- End stop for a slide's carriage, round the drive screw. It is hit at up to 50 mm/s by about 30 kg, and the motor may then push with 600 N. The screw, its coupling and the motor's rotor, together 4.1 × 10⁻⁵ kg m², turn once every 5.08 mm and are stopped with the carriage.
- It snaps by hand into a cap: a 16.5 mm hole with a 1.8 mm long lip and a 0.5 mm lead-in, then a 17.5 mm relief to 4 mm depth. The bearing lies beyond that.
- The screw, 12.7 mm across, turns inside it and must not rub.
- The carriage must stop 20 mm from the cap's face.
- The face that strikes it is flat and at least 21 mm across, with a hole of up to 14 mm for the screw.
- Dry, indoors, some oil from the screw.
- Needed: 36 a year.

The stop must be springy enough to snap in, stand oil and not mark the screw, so it is turned from acetal rod. A mould would never pay for 36 pieces.

The body is 19 mm across and 20 mm long, with a 13.5 mm bore that clears the screw by 0.4 mm all round. A 16.4 mm neck passes the cap's lip, and a 17.2 mm barb catches behind it, ending at 3.6 mm, short of the bearing.

To pass a 16.5 mm hole the barb must shrink by 0.7 mm, which takes π × 0.7 = 2.2 mm out of its circumference. A solid ring would not give that by hand, so a 3.175 mm slit runs the whole length.

The shoulder on the cap is the most loaded face, with about 40 mm². The motor's lasting 600 N is 15 MPa there. The blow adds to it. The turning parts count as 4.1 × 10⁻⁵ × (2π / 0.00508)² = 63 kg, of which the nut, at 60% efficiency, passes on 38, so the stop feels 68 kg. The body, 132 mm² of acetal at 2.8 GPa and 20 mm long, has a stiffness of 18.5 kN/mm, so 68 kg at 50 mm/s alone gives 0.05 × √(18.5 × 10⁶ × 68) = 1.77 kN. With the motor pushing all the while, the peak is 0.6 + √(0.6² + 1.77²) = 2.47 kN, or 62 MPa for a moment. Acetal yields at about 65 MPa, so it bears both, but the blow with only 5% to spare.

CAD program (build123d, mm):

```python
"""Bumper."""

from build123d import *

EDGE = 0.4
BUMPER_D, BUMPER_BORE, BUMPER_OUT = 19, 13.5, 20
BUMPER_NECK_D, BUMPER_NECK, BARB_D, BARB_RAMP, BUMPER_IN = 16.4, 2, 17.2, 0.8, 3.6  # the barb snaps behind the cap's lip
BUMPER_SLIT = 3.175  # it closes to let the barb pass
HIGH = (Align.CENTER, Align.CENTER, Align.MAX)


class Turned(BasePartObject):
    """An outline of (diameter, z) corners revolved about z."""

    def __init__(self, *corners, mode=Mode.ADD):
        outline = Face(Wire.make_polygon([(d / 2, 0, z) for d, z in corners]))
        super().__init__(Solid.revolve(outline, 360, Axis.Z), mode=mode)


with BuildPart() as p:
    Cylinder(BUMPER_D / 2, BUMPER_OUT, align=HIGH)
    chamfer(p.edges().sort_by(Axis.Z)[0], EDGE)
    Turned((0, 0), (BUMPER_NECK_D, 0), (BUMPER_NECK_D, BUMPER_NECK), (BARB_D, BUMPER_NECK), (BARB_D, BUMPER_IN - BARB_RAMP), (BUMPER_NECK_D, BUMPER_IN), (0, BUMPER_IN))
    Hole(BUMPER_BORE / 2)
    with Locations((0, -BUMPER_D / 2)):
        Box(BUMPER_SLIT, BUMPER_D, 2 * BUMPER_OUT, mode=Mode.SUBTRACT)

result = p.part
```
